This part carries two thruster pods on the starboard side of a small underwater vehicle and takes their motor leads, dry, into the hull. Datum: hull centre, x starboard, y forward, z up, in mm.

- Hull: 6061 tube, 117 outside, along y. Lead holes of 12 at y -49, z -5 and at y 0, z -27.5.
- Drive pod: 6061, 42 outside, parallel to y at x 101, z 0, from y -37 to -105. Its 12 mm lead hole faces the hull at y -49, z -5.
- Lift pod: 6061, 42 outside, axis through x 87, z -23 at y 0, top leaning out 15 degrees, reaching 43 mm up and 25 down from there. Its lead hole opens at x 63, z -30.

Outside is sea water at 5 bar. Each pod pushes 20 N; a hand may lift with 100 N at x 101, y -160. Stay within z -65 to 15 and y -90 to 105. We need 200 a year.

The support has to be a sealed box between three round bodies. Hull and pods are 6061, so I mill it from 6061-T6 bar and weld it to them; a bolted joint would need a seal on each curved face.

The block is 98 mm long and 50 mm high and reaches x 88, with saddles for hull and pods. A pocket from the hull side, down to x 74, leaves 3 mm walls and opens onto both hull holes and the lift pod's hole. A 12 mm cross hole reaches the drive pod.

Pressure sets the walls. The lower skin spans 31 mm, and the outer rounding thins it to 2.3 mm at the pocket's floor: 0.5 x 0.5 x (31/2.3)² = 45 MPa, which welded 6061 stands.

The lift pod's saddle would break through the pocket floor in a feather edge. A 28 mm square window, 4 mm deep, removes that edge before welding.

The part in CadQuery (millimetres):

```python
"""Starboard support. The hollow wing that carries both pods of a side, and their leads."""

import cadquery as cq

HULL_D = 117
LEAD_PORT_D = 12  # passes a motor's plug
DRIVE_X, DRIVE_Y = 101, -105
LIFT_REACH = 90
LIFT_CANT = 15
SUPPORT_X, SUPPORT_TOP, SUPPORT_BOTTOM, SUPPORT_AFT, SUPPORT_FORE, SUPPORT_ROUND = 88, 10, -40, -74, 24, 19
SUPPORT_WALL, SUPPORT_FLOOR_X, SUPPORT_CORNER = 3, 74, 7.5
SUPPORT_WINDOW, SUPPORT_WINDOW_DEPTH = 28, 4  # opens the floor where the lift pod's saddle would run out in a feather edge
SUPPORT_WINDOW_Z = SUPPORT_TOP - SUPPORT_WALL - SUPPORT_WINDOW / 2
POD_D = 42
POD_PORT_Z = -56
DRIVE_PORT_DROP = 5

height, length = SUPPORT_TOP - SUPPORT_BOTTOM, SUPPORT_FORE - SUPPORT_AFT
wing = (
    cq.Workplane("XZ", origin=(SUPPORT_X / 2, SUPPORT_FORE, SUPPORT_BOTTOM + height / 2))
    .rect(SUPPORT_X, height)
    .extrude(length)
    .edges("|Y")
    .fillet(SUPPORT_ROUND)
)
hull = cq.Workplane("XZ", origin=(0, SUPPORT_FORE, 0)).circle(HULL_D / 2).extrude(length)

# saddle of the drive pod
drive_pod = cq.Workplane("XZ", origin=(DRIVE_X, 0, 0)).circle(POD_D / 2).extrude(length)

# saddle of the lift pod
lift_pod = (
    cq.Workplane("XY", origin=(LIFT_REACH, 0, 0))
    .circle(POD_D / 2)
    .extrude(height, both=True)
    .rotate((0, 0, 0), (0, 1, 0), LIFT_CANT)
)

hollow = (
    cq.Workplane("YZ", origin=(0, SUPPORT_AFT + length / 2, SUPPORT_BOTTOM + height / 2))
    .rect(length - 2 * SUPPORT_WALL, height - 2 * SUPPORT_WALL)
    .extrude(SUPPORT_FLOOR_X)
    .edges("|X")
    .fillet(SUPPORT_CORNER)
)
window = (
    cq.Workplane("YZ", origin=(SUPPORT_FLOOR_X, 0, SUPPORT_WINDOW_Z))
    .rect(SUPPORT_WINDOW, SUPPORT_WINDOW)
    .extrude(SUPPORT_WINDOW_DEPTH)
    .edges("|X")
    .fillet(SUPPORT_CORNER)
)
lead_port = (
    cq.Workplane("YZ", origin=(SUPPORT_FLOOR_X, DRIVE_Y - POD_PORT_Z, -DRIVE_PORT_DROP))
    .circle(LEAD_PORT_D / 2)
    .extrude(DRIVE_X - SUPPORT_FLOOR_X)
)

result = wing.cut(hull).cut(drive_pod).cut(lift_pod).cut(hollow).cut(window).cut(lead_port)
```
